Needed, 500 a year: the floor plate of a tube rack that is lowered into a glass tank and stands in solvent waste. With x and y from the middle of the tank floor and y to the rear, the floor measures 257 x 97 mm with a 6 mm fillet all round; its corners are about R7 in front and R17 behind. A hexagonal head reaches in from the right to x = 121, centred at y = -33 and 16 mm up, 19.6 mm over its corners. The plate must pass it one way round only and settle centrally. Three 10 mm posts stand at (-118, 2), (0, -27) and (118, 2), each held by an M5 countersunk screw from below. The full rack weighs 12 N and is lifted by the two end posts.

PTFE is chosen because the plate lies in dichloromethane and hexane. It is routed from 5 mm sheet, underside up, in one set-up.

The outline is 252 x 92 mm. Its lower edge is rounded at 3 mm and nests in the floor's 6 mm fillet, which centres it. The rear corners are R14 and the front ones R4, to follow the tank.

A notch at the front right, from x = 117.5 and forward of y = -19.5, clears the head by over 3 mm. Turned round, the plate has no notch there and stops on the head.

The countersinks put the screw heads 0.3 mm below the surface, so the plate lies flat. Carried full, it sags up to 5 x 12 x 236³ / (384 x 500 x 958) = 4.3 mm. I accept that for a thin plate that rests on glass in use.

CAD program (OpenSCAD, mm):

```openscad
// Platform.

$fn = 96;

M5 = [5, 0.8];
M5_CLEAR = 5.5;
HEAD_RATIO = 2.24;  // an ISO 10642 head to its thread
PLATE_L = 252;
PLATFORM_W = 92;
PLATFORM_T = 5;
PLATE_R = 4;
PLATE_REAR_R = 14;
SOLE_R = 3;  // rounds the platform's lower edge, so that the floor's fillet centres it
NOTCH_X = 117.5;  // passes the outlet's head, on which a rack that is the wrong way round stops
NOTCH_Y = -19.5;
POST_SCREW_SUNK = 0.3;
POSTS = [[-118, 2], [0, -27], [118, 2]];  // the rack is lifted by the two end posts, in line with its weight

eps = 0.01;

// A centred rectangle as [x, y, radius], clockwise from the rear right.
function corners(length, width, front_r, rear_r) =
    let (x = length / 2, y = width / 2)
    [[x, y, rear_r], [x, -y, front_r], [-x, -y, front_r], [-x, y, rear_r]];

function unit(v) = v / norm(v);

// The outline's points with its corners rounded, moved inwards by inset.
function rounded(points, inset = 0) =
    let (n = len(points), steps = $fn / 4)
    [for (i = [0 : n - 1])
        let (
            p = [points[i].x, points[i].y],
            before = points[(i + n - 1) % n],
            after = points[(i + 1) % n],
            u = unit([before.x, before.y] - p),
            v = unit([after.x, after.y] - p),
            centre = p + points[i].z * (u + v),
            r = points[i].z - inset * sign(cross(u, v))  // an inner corner's radius grows
        )
        for (k = [0 : steps])
            let (a = 90 * k / steps)
            centre - r * (v * cos(a) + u * sin(a))];

// The platform's outline, notched at the front right.
function plate_corners() =
    let (c = corners(PLATE_L, PLATFORM_W, PLATE_R, PLATE_REAR_R), x = c[1].x, y = c[1].y, r = c[1].z)
    [c[0], [x, NOTCH_Y, r], [NOTCH_X, NOTCH_Y, r], [NOTCH_X, y, r], c[2], c[3]];

// A plate whose lower edge is rounded all round.
module soled_plate(points, thickness, sole_r) {
    steps = $fn / 4;
    levels = [  // [z, inset]
        for (k = [0 : steps])
            let (a = 90 * k / steps)
            [sole_r * (1 - cos(a)), sole_r * (1 - sin(a))],
        [thickness, 0]
    ];
    rings = [for (level = levels) rounded(points, level[1])];
    n = len(rings[0]);
    top = len(levels) - 1;

    polyhedron(
        points = [for (j = [0 : top]) for (p = rings[j]) [p.x, p.y, levels[j][0]]],
        faces = [
            [for (i = [n - 1 : -1 : 0]) i],
            for (j = [0 : top - 1]) for (i = [0 : n - 1])
                let (
                    a = j * n + i,
                    b = j * n + (i + 1) % n
                )
                each [[a, b, b + n], [a, b + n, a + n]],
            [for (i = [0 : n - 1]) top * n + i]
        ],
        convexity = 4
    );
}

// A through hole with a 90 degree countersink in the lower face.
module countersunk_hole(r, sink_r) {
    rotate_extrude()
        polygon([
            [0, -eps],
            [sink_r + eps, -eps],
            [r, sink_r - r],
            [r, PLATFORM_T + eps],
            [0, PLATFORM_T + eps]
        ]);
}

difference() {
    soled_plate(plate_corners(), PLATFORM_T, SOLE_R);
    for (p = POSTS)
        translate([p.x, p.y, 0])
            countersunk_hole(M5_CLEAR / 2, HEAD_RATIO * M5[0] / 2 + POST_SCREW_SUNK);
}
```
